Spent pulp leaves a wheatgrass juicer through a short passage. This part narrows the passage, so that the user can choose drier or wetter pulp while cranking.

Datum: z = 0 at the top of the boss that holds the part, z up.
- Boss: 18.5 mm across at the top, tapped M10 x 1.5 straight down, with 10 mm of thread above the passage.
- Passage: 11 mm bore, crossing at right angles, its axis at z = -15.5 and its floor at z = -21.
- Range: from fully open to as nearly shut as a round bore allows. The setting must hold by itself.
- Turned by wet fingers, and removed completely for washing.
- Pulp pressure up to 2.5 MPa; acidic juice; food contact.
- Yearly need: 20,000.

The tapped boss calls for a screw, and an M10 x 1.5 thread is shallow enough to hold its setting by friction. The pulp pushes up with at most 2.5 x 78.5 = 196 N, which is little for this thread.

I turn it from 304 bar, with thread and knurl cut in the same machine. The tip is a dome of 5 mm radius, which sits closely in the floor of the 5.5 mm radius passage.

Below the head it is 23.5 mm long, so the tip meets the floor while the head is still 2.5 mm above the boss. The head therefore never limits the closing. Raising it 11 mm, just over seven turns, clears the passage. The first 1.5 mm under the head is left unthreaded as run-out.

The head is 19 mm across and 11.5 mm high, with a diamond knurl 0.4 mm deep for wet fingers and chamfered edges.

The part in CadQuery (millimetres):

```python
"""Outlet screw. From the underside of the head; the ball end narrows the pulp passage."""

import math
import cadquery as cq

OUTLET_THREAD = (10, 1.5)
KNOB_D = 19
KNOB_H = 11.5
KNOB_EDGE = 0.6
KNURL_L, KNURL_DEPTH, KNURL_TEETH, KNURL_ROWS, KNURL_STEP = 9.6, 0.4, 32, range(-3, 4), 1.15
KNURL_ROOT_R = KNOB_D / 2 - KNURL_DEPTH
OUTLET_SCREW_L = 23.5


def knurl_tooth():
    """One pyramid of the diamond knurl, on +x."""
    base_r, tip_r = KNURL_ROOT_R - 0.05, KNOB_D / 2

    def diamond(size):
        wide, high = size * math.pi * KNURL_ROOT_R / KNURL_TEETH, size * KNURL_STEP
        return [(wide, 0), (0, high), (-wide, 0), (0, -high)]

    return (
        cq.Workplane("YZ", origin=(base_r, 0, 0))
        .polyline(diamond(0.96)).close()
        .workplane(offset=tip_r - base_r)
        .polyline(diamond(0.25)).close()
        .loft(ruled=True)
        .val()
    )


r, tooth = OUTLET_THREAD[0] / 2, knurl_tooth()
knurl_outer = KNURL_L / 2
knurl_inner = knurl_outer - KNURL_DEPTH / math.tan(math.radians(30))

screw = (
    cq.Workplane("XZ")
    .polyline([
        (0, KNOB_H),
        (KNOB_D / 2 - KNOB_EDGE, KNOB_H),
        (KNOB_D / 2, KNOB_H - KNOB_EDGE),
        (KNOB_D / 2, KNOB_H / 2 + knurl_outer),
        (KNURL_ROOT_R, KNOB_H / 2 + knurl_inner),
        (KNURL_ROOT_R, KNOB_H / 2 - knurl_inner),
        (KNOB_D / 2, KNOB_H / 2 - knurl_outer),
        (KNOB_D / 2, KNOB_EDGE),
        (KNOB_D / 2 - KNOB_EDGE, 0),
        (r, 0),
        (r, r - OUTLET_SCREW_L),
    ])
    .threePointArc(
        (r * math.sqrt(0.5), r - OUTLET_SCREW_L - r * math.sqrt(0.5)),
        (0, -OUTLET_SCREW_L),
    )
    .close()
    .revolve(360, (0, 0, 0), (0, 1, 0))
)

teeth = [
    tooth.moved(cq.Location((0, 0, KNOB_H / 2 + row * KNURL_STEP), (0, 0, 1), (row + 2 * i) * 180 / KNURL_TEETH))
    for row in KNURL_ROWS
    for i in range(KNURL_TEETH)
]

result = screw.union(cq.Compound.makeCompound(teeth))
```
